- Job: cover and hold down the 5.8 GHz video antenna at the tail of a small drone, without blocking its signal.
- Datum: the guard's deck, z 0; aircraft centre, y aft, mm.
- Antenna: 5 in diameter, 27 long, lying across on the deck at y 67.3.
- Its two 1.1 mm leads rise through the deck at (0, 61.3) and run aft in a slot in the motor plate.
- The motor plate lies on the deck, 2 thick, and ends at y 64.
- Two M2 screws at (±9, 60) hold plate and guard together and can hold this part too.
- In front, a thumb presses a latch that ends at y 56, 6.5 above the deck.
- The battery pack slides out aft over this part, its underside 6.8 above the deck.
- The deck's seat is 32 wide and ends at y 72.5.
- Knocks and grass, but no steady load. 10,000 pieces a year.

The signal rules out metal and carbon, so this is a PC-ABS moulding with 1.2 mm walls.

The thumb needs space, so the part has two heights. The hood over the antenna starts at y 62.6 and stands 6.3 mm above the deck, 0.5 mm below the pack as it slides out. Ahead of it there is only a flange 1.6 mm thick, which reaches forward to y 57 and takes the two existing screws. No further fasteners are needed.

The underside is stepped: the front stands on the motor plate and the rear drops to the deck. The step lies at y 65.3, 1.3 mm behind the plate's end, so the two can't clash. The leads pass under the front wall in the plate's slot.

Inside, two 1 mm ribs come down to the antenna's middle and are hollowed to its 5 mm diameter. They keep it from lifting or rolling. The hood is 30.4 mm wide, which leaves the 27 mm antenna free at both ends.

The model, in FreeCAD:

```python
"""Tail cover. Here z counts from the ground under the aircraft's feet; the guard's deck, the brief's z 0, lies at PLATE_Z."""

import math
import FreeCAD as App
import Part
from FreeCAD import Vector

DRAFT = 0.7
SLOPE = math.tan(math.radians(DRAFT))
PLATE_Z = 34.5
END_Y = 72.5
PLATE_T = 2
PLATE_TOP = PLATE_Z + PLATE_T
M2_CLEAR = 2.2
TAIL_SCREW = (9, 60)
TAIL_COVER_Y, TAIL_FLANGE_Y = (62.6, 65.3, END_Y - 0.3), 57  # the hood's front, step off the plate and rear; a low flange leaves room for a thumb
EAR_T = 1.6
SHELL_TOP, SHELL_T = 41, 1.2
ANTENNA, ANTENNA_Y = (5, 27), 67.3


def mirrored(half):
    """A closed outline from its +x half."""
    return [*half, *[(-x, y) for x, y in reversed(half) if x]]


def polygon(points, z):
    """A closed wire through the corners at height z."""
    return Part.makePolygon([Vector(x, y, z) for x, y in [*points, points[0]]])


def faceted(levels):
    """A ruled loft through (height, corners) sections."""
    return Part.makeLoft([polygon(corners, height) for height, corners in levels], True, True)


def oblong(x0, x1, y0, y1, grow=0):
    return [(x0 - grow, y0 - grow), (x1 + grow, y0 - grow), (x1 + grow, y1 + grow), (x0 - grow, y1 + grow)]


def block(x0, x1, y0, y1, z0, z1, slope=SLOPE):
    """A drafted block of that size at z0, which narrows toward z1."""
    return faceted([(z0, oblong(x0, x1, y0, y1)), (z1, oblong(x0, x1, y0, y1, -slope * abs(z1 - z0)))])


def pin(at, along, d, length):
    """A plain round hole or pin."""
    return Part.makeCylinder(d / 2, length, Vector(*at), Vector(*along))


def both_sides(solid):
    return [solid, solid.mirror(Vector(0, 0, 0), Vector(1, 0, 0))]


def tail_cover_body(inset=0.0):
    (front, _, rear), top = TAIL_COVER_Y, SHELL_TOP - 0.2
    level = lambda z, g: (z, mirrored([(14.2 - g / 2, front + g), (15.2 - g, front + 1 + g / 2), (15.2 - g, rear - 1.5 - g / 2), (13.7 - g / 2, rear - g)]))
    if inset:
        return faceted([level(PLATE_Z - 1, inset), level(top - inset, inset + 0.1)])
    return faceted([level(PLATE_Z, 0), level(top - 0.6, 0.1), level(top, 0.6)])


def tail_cover_step():
    """Where the cover stands on the motor plate."""
    return block(-20, 20, TAIL_FLANGE_Y - 2, TAIL_COVER_Y[1], PLATE_Z - 1, PLATE_TOP)


(front, _, rear), top = TAIL_COVER_Y, SHELL_TOP - 0.2
ears = mirrored([(TAIL_SCREW[0] + 2, TAIL_FLANGE_Y), (TAIL_SCREW[0] + 4.5, front + 0.5)])
cover = tail_cover_body()
cover = cover.fuse(Part.Face(polygon(ears, PLATE_TOP)).extrude(Vector(0, 0, EAR_T))).removeSplitter()
cover = cover.cut(tail_cover_body(SHELL_T))
cover = cover.multiFuse(both_sides(block(3.6, 4.6, front + 1, rear - 1, top - SHELL_T, PLATE_Z + ANTENNA[0] / 2))).removeSplitter()
cover = cover.cut(tail_cover_step())
cover = cover.cut(pin((-12, ANTENNA_Y, PLATE_Z + ANTENNA[0] / 2), (1, 0, 0), ANTENNA[0], 24))
for hole in both_sides(pin((*TAIL_SCREW, PLATE_Z), (0, 0, 1), M2_CLEAR, 6)):
    cover = cover.cut(hole)

result = cover.removeSplitter()
Part.show(result)
```
